A clutch ring has to be pushed into mesh through a spring and pulled out again positively. This part cages the two. Zero is the face on which the spring bears; measure outboard.

The spring is 57 mm outside and 51.4 mm inside, and pushes with 39 N while the ring lies on its hooks, and up to 48 N when tooth meets tooth. The ring is 63 mm across; its far face is at 23.2 mm and has to be hooked there. Gear teeth, 55.5 mm over the tips, pass through the ring. Pulling out takes up to 97 N.

Everything slides in a housing with a 70 mm bore round the spring seat. Three of its grooves, 120° apart, 6 mm wide and 69.5 mm across, are free for this part. A snap ring with a 66.9 mm opening, 2.1 mm inboard of zero, must keep it in.

A collar, 43.6 mm across, passes through the middle and slides 6 mm outboard and back with this part. Out of mesh it stands still while this part turns, so its side must not be touched. The spring seat lies between a 49 mm shoulder on the collar, which pulls it out, and a cam, which pushes it in; the gap is 1.8 mm. Greased; 30,000 a year.

A 1.8 mm gap and hooks that can only be closed once the ring is inside call for sheet metal: DC01, 1.5 mm thick, made in a progressive die. It stays unhardened so that the claws can be bent at assembly.

The flange is 62 mm across with a 44.8 mm bore, 0.6 mm clear of the collar all round and 2.1 mm over its shoulder. Three ears, 10 mm wide and 69.6 mm across, centre it in the housing and catch 1.35 mm behind the snap ring.

Between the ears, three arms 5.2 mm wide run down the free grooves, from 32.5 to 34 mm radius, outside the ring. Their claws turn in to 28.5 mm radius, 0.75 mm clear of the gear's tips.

Pulling out, the claws also hold the spring's own 39 N, so each takes (97 + 39) / 3 = 45 N. At the full 4 mm reach, bending is 45 x 4 x 6 / (5.2 x 1.5²) = 92 MPa, which soft steel carries.

The part in CadQuery (millimetres):

```python
"""Retainer. closed: with its claws bent under the clutch ring.

Z = 0 is the face on which the spring bears; Z points inboard, so the arms run to -Z.
"""

from math import pi
import cadquery as cq

GEAR_Z = 15
GEAR_W = 8
CAM_Z = 49
RETAINER_T, RETAINER_D, RETAINER_BORE, BEND_R, EAR_D, EAR_W = 1.5, 62, 44.8, 1, 69.6, 10  # the ears centre it clear of the collar
ARMS, ARM_R, ARM_W, CLAW_R = 3, 32.5, 5.2, 28.5
TOOTH_GAP = 1.3
RETAINER_Z = CAM_Z - RETAINER_T
CLUTCH_Z = GEAR_Z + GEAR_W + TOOTH_GAP
ARM_ANGLES = [90 + 360 / ARMS * i for i in range(ARMS)]


def retainer_flange():
    ear_angle = ARM_ANGLES[0] + 180 / ARMS
    ears = (
        cq.Workplane()
        .polarArray(RETAINER_D / 2, ear_angle, 360, ARMS)
        .rect(EAR_W, EAR_W)
        .extrude(RETAINER_T)
        .intersect(cq.Workplane().circle(EAR_D / 2).extrude(RETAINER_T))
    )
    # turned so that the disc's seam lies within an ear, leaving only corners to fillet
    disc = cq.Workplane().circle(RETAINER_D / 2).extrude(RETAINER_T).rotate((0, 0, 0), (0, 0, 1), ear_angle)
    return (
        disc.union(ears)
        .edges("|Z")
        .fillet(RETAINER_T / 2)
        .faces(">Z")
        .workplane(origin=(0, 0, 0))
        .hole(RETAINER_BORE)
    )


closed = True

t, drop = RETAINER_T, RETAINER_Z - CLUTCH_Z
claw = ARM_R - BEND_R - CLAW_R + pi / 2 * (BEND_R + t / 2)

# the arm is a block with rounded bends, hollowed from the inside
end = -drop - t if closed else BEND_R - drop - claw
floor = -drop if closed else end
bends = "|Y and >X" if closed else "|Y and >X and >Z"
hollow = (
    cq.Workplane(origin=(CLAW_R, 0, floor))
    .box(ARM_R - CLAW_R, ARM_W, -floor, centered=(False, True, False))
    .edges(bends)
    .fillet(BEND_R)
)
arm = (
    cq.Workplane(origin=(CLAW_R, 0, end))
    .box(ARM_R + t - CLAW_R, ARM_W, t - end, centered=(False, True, False))
    .edges(bends)
    .fillet(BEND_R + t)
    .cut(hollow)
)

retainer = retainer_flange()
for angle in ARM_ANGLES:
    retainer = retainer.union(arm.rotate((0, 0, 0), (0, 0, 1), angle))

result = retainer
```
